Inboard half of a small gearmotor's housing; 40,000 a year, assembled by hand. Datum: output axis at the seam; y toward the motor, depth from the seam.
- Output shaft: 6.4 mm journal, running; 8 mm collar bearing at 7.9 deep; about 5 N.
- Fixed steel pin, 2.5 mm, at y 11.25, its foot 8.3 deep. On it turns a 16.8 mm crown gear, its back 4.5 deep, pushed backward by its teeth at y 18.5 to 19.5.
- Motor: 20.1 mm round, 15.1 mm over flats, axis in the seam, face at y 26, front boss 6.1 mm.
- Elastic strap with a 3.8 x 2.4 mm window hooks on at y 31, pulling rearward.
- Cover: 1.7 mm peg holes at (±8.1, -8.1) and (±9.2, 24.2); 2 mm tapping screws at (±5.5, 23.2).
- M3 bolts through at (±8.75, 20.5); half thickness 9.4 mm.
- Grease must stay in.

Everything here hangs on where the crown gear sits relative to the motor, so one moulding locates both. ABS is stiff, holds its size and lets a plastic journal run in a plain 6.6 mm bore.

Walls and floor round the gears are 1.4 mm, with 1 degree of draft. A 5 mm boss rises from the floor to 4.52 mm below the seam and carries the crown gear's back. The steel pin is pressed 3.8 mm deep into it, held by four crush ribs. The teeth push at the gear's edge, where the boss gives no support, so a pad of 1 x 1.6 mm stands 0.05 mm behind the disc there.

The motor lies in a half-cradle that reaches to y 36.5. It has 0.1 mm of play all round, taken up by two small ribs on the flat when the halves close. The bulkhead bore is the boss's own 6.1 mm, so it centres the motor. The strap's hook has a steep front face and a ramp toward the motor. Four pegs, 1.6 mm thick and 2 mm high, line up the cover.

The model, in build123d:

```python
"""Gearbox case. The inboard half. It is fitted turned over, so its z is the gearmotor's -z."""

from build123d import *

UP = (Align.CENTER, Align.CENTER, Align.MIN)
DOWN = (Align.CENTER, Align.CENTER, Align.MAX)
SIDES = (1, -1)
FOUR_WAYS = [(angle, 0) for angle in (0, 90, 180, 270)]
DRAFT = 1.0
CORE_DRAFT = 0.6
PIN_TAPER = 0.1  # draft of a boss or core pin, on its radius
BOX_W, BOX_HALF, BOX_WALL = 23.4, 9.4, 1.4
BOX_FRONT, BOX_END, BOX_CORNER = -11.4, 26, 5
BOX_FLOOR = BOX_HALF - BOX_WALL
BULKHEAD = 1.6
CRADLE_END, CRADLE_D, CRADLE_HALF, CRADLE_PLAY = 36.5, 22.5, 8.7, 0.2
CRADLE_RIB_X = 4.5  # crush ribs, which take up that play on the motor's flats when the halves are screwed shut
NOSE_LUG, NOSE_HOLE_D, NOSE_HOLE_Y = (5, 5, 1.4), 2.8, -13.9
MOUNT_Y, MOUNT_PITCH, MOUNT_HOLE, MOUNT_BOSS = 20.5, 17.5, 3.1, 5.2  # the TT motor's mounting face, for M3
BOX_SCREW_AT = (5.5, 23.2)
BOX_SCREW_BOSS = 5.4
BOX_SCREW_PILOT = 1.6
PEGS_AT, PEG_D, PEG_H, PEG_POST = [(8.1, -8.1), (9.2, 24.2)], 1.6, 2, 3.6
HOOK_Y, HOOK = 31, (3.4, 2.4, 2)
BEARING_D = 6.6
SLEEVE_D = 5
END_PLAY = 0.1
GRIP = 0.04  # interference of a pressed-on plastic part's walls
BITE, CRUSH_R = 0.1, 0.3  # its crush ribs stand this far into the shaft, and grip when the walls come out loose
MODULE = 0.5
PINION_TEETH = 13
WHEEL_TEETH = 32
CENTRES = MODULE * (PINION_TEETH + WHEEL_TEETH) / 2
SPINDLE_D = 2.5
SPINDLE_FOOT = -8.3
CROWN_BACK = -4.5
CROWN_OUTER = 8.3
CROWN_SEAT_GAP = 0.02  # it is drawn as it runs, with the tooth force holding it on its boss
CROWN_PAD, CROWN_PAD_GAP = (1, 1.6), 0.05  # a pad behind the mesh keeps it from tilting away
MOTOR_D, MOTOR_FLATS, MOTOR_CAN, MOTOR_CAP = 20.1, 15.1, 20, 5
MOTOR_BOSS_D = 6.1
MOTOR_END = BOX_END + MOTOR_CAN + MOTOR_CAP


def mirrored(places):
    return [(side * x, y) for x, y in places for side in SIDES]


def two_flats(diameter, flats):
    with BuildSketch() as section:
        Circle(diameter / 2)
        Rectangle(diameter + 1, flats, mode=Mode.INTERSECT)
    return section.sketch


def crush_ribs(across, places, bite=BITE):
    """Section of the ribs in a socket for a shaft of that size; places: each rib's direction, and its offset along the wall."""
    with BuildSketch() as ribs:
        with Locations(*[Rot(0, 0, angle) * Pos(across / 2 - bite + CRUSH_R, offset) for angle, offset in places]):
            Circle(CRUSH_R)
    return ribs.sketch


def box_plan(front, end, width, corner=0):
    with BuildSketch() as plan:
        with Locations((0, (front + end) / 2)):
            Rectangle(width, end - front)
        if corner:
            fillet(plan.vertices().group_by(Axis.Y)[0], corner)
    return plan.sketch


def cradle(diameter, flats, start, end, draft):
    """Half of the motor's section along y, with drafted ends."""
    section, plan = Plane.XZ * two_flats(diameter, flats), box_plan(start, end, 2 * diameter)
    with BuildPart() as body:
        extrude(section, amount=2 * end, both=True)
        extrude(plan, amount=diameter, taper=draft, mode=Mode.INTERSECT)
    return body.part


def housing_half():
    """What case and cover share: seam on z = 0, broad face toward +z."""
    outside = box_plan(BOX_FRONT, BOX_END, BOX_W, BOX_CORNER)
    room = box_plan(BOX_FRONT + BOX_WALL, BOX_END - BULKHEAD, BOX_W - 2 * BOX_WALL, BOX_CORNER - BOX_WALL)
    lug = box_plan(BOX_FRONT - NOSE_LUG[1], BOX_FRONT + BOX_WALL / 2, NOSE_LUG[0])
    neck = cradle(CRADLE_D, 2 * CRADLE_HALF, BOX_END - BULKHEAD / 2, CRADLE_END, DRAFT)
    pocket = cradle(MOTOR_D + CRADLE_PLAY, MOTOR_FLATS + CRADLE_PLAY, BOX_END - END_PLAY, MOTOR_END, CORE_DRAFT)
    mounts, ribs = mirrored([(MOUNT_PITCH / 2, MOUNT_Y)]), crush_ribs(MOTOR_FLATS, [(90, side * CRADLE_RIB_X) for side in SIDES], GRIP)
    with BuildPart() as hollow:
        extrude(room, amount=BOX_FLOOR, taper=DRAFT)
        fillet(hollow.faces().sort_by(Axis.Z)[-1].edges().filter_by(lambda e: e.center().Y < MOUNT_Y), 0.4)
        for places, diameter in ((mounts, MOUNT_BOSS), (mirrored([BOX_SCREW_AT]), BOX_SCREW_BOSS), (mirrored(PEGS_AT), PEG_POST)):
            with Locations(*places):
                Cone(diameter / 2, diameter / 2 + PIN_TAPER, BOX_FLOOR, align=UP, mode=Mode.SUBTRACT)
    gear_room = hollow.part.solids().sort_by(SortBy.VOLUME)[-1]  # the corners behind the bosses stay solid
    with BuildPart() as half:
        extrude(outside, amount=BOX_HALF, taper=DRAFT)
        fillet(half.faces().sort_by(Axis.Z)[-1].edges().filter_by(lambda e: e.center().Y < BOX_END - 1), 0.5)
        add(neck)
        extrude(lug, amount=NOSE_LUG[2], taper=DRAFT)
        add([gear_room, pocket], mode=Mode.SUBTRACT)
        with BuildSketch(Plane.XZ.offset(END_PLAY - BOX_END)):
            add(ribs)
        extrude(amount=BOX_END + 1 - CRADLE_END)
        with Locations(Location((0, BOX_END - BULKHEAD / 2, 0), (90, 0, 0))):  # seats the motor's boss, size for size
            Cylinder(MOTOR_BOSS_D / 2, BULKHEAD + 1, mode=Mode.SUBTRACT)
        with BuildSketch(Plane.YZ):  # hook for the strap, with a ramp toward the motor
            with Locations((HOOK_Y, CRADLE_HALF)):
                Polygon((0, 0), (HOOK[1], 0), (HOOK[1] / 3, HOOK[2]), (0, HOOK[2]), align=None)
        extrude(amount=HOOK[0] / 2, both=True)
        with BuildSketch():
            Circle(BEARING_D / 2)
            with Locations((0, NOSE_HOLE_Y)):
                Circle(NOSE_HOLE_D / 2)
        extrude(amount=BOX_HALF, mode=Mode.SUBTRACT)
        with Locations(*mounts):
            Cone(MOUNT_HOLE / 2 + PIN_TAPER, MOUNT_HOLE / 2, BOX_HALF, align=UP, mode=Mode.SUBTRACT)
        with Locations((0, 0, BOX_FLOOR)):  # lead-in for the journal
            Cone(BEARING_D / 2 + 0.3, BEARING_D / 2, 0.3, align=UP, mode=Mode.SUBTRACT)
    return half.part


half, boss_top, ribs = housing_half(), CROWN_SEAT_GAP - CROWN_BACK, crush_ribs(SPINDLE_D, FOUR_WAYS)
with BuildPart() as case:
    add(half)
    with Locations((0, CENTRES, boss_top)):  # carries the spindle and the crown gear
        Cone(SLEEVE_D / 2, SLEEVE_D / 2 + PIN_TAPER, BOX_FLOOR - boss_top, align=UP)
        Cylinder((SPINDLE_D - GRIP) / 2, -SPINDLE_FOOT - boss_top, align=UP, mode=Mode.SUBTRACT)
    extrude(Pos(0, CENTRES, boss_top) * ribs, amount=-SPINDLE_FOOT - boss_top)
    with Locations((0, CENTRES, boss_top)):
        Cone(SPINDLE_D / 2 + 0.3, SPINDLE_D / 2 - BITE - 0.05, 0.45, align=UP, mode=Mode.SUBTRACT)
    with BuildSketch(Plane.XY.offset(CROWN_PAD_GAP - CROWN_BACK)), Locations((0, CENTRES + CROWN_OUTER - CROWN_PAD[1] / 2)):
        SlotOverall(CROWN_PAD[1], CROWN_PAD[0], rotation=90)
    extrude(amount=BOX_FLOOR + CROWN_BACK, taper=-CORE_DRAFT)
    with Locations(*mirrored(PEGS_AT)):
        Cylinder(PEG_D / 2, PEG_H, align=DOWN)
    chamfer(case.edges().group_by(Axis.Z)[0], 0.3)
    with Locations(*mirrored([BOX_SCREW_AT])):
        Cone(BOX_SCREW_PILOT / 2 + 0.03, BOX_SCREW_PILOT / 2 - 0.04, BOX_FLOOR - 1, align=UP, mode=Mode.SUBTRACT)

result = case.part
```
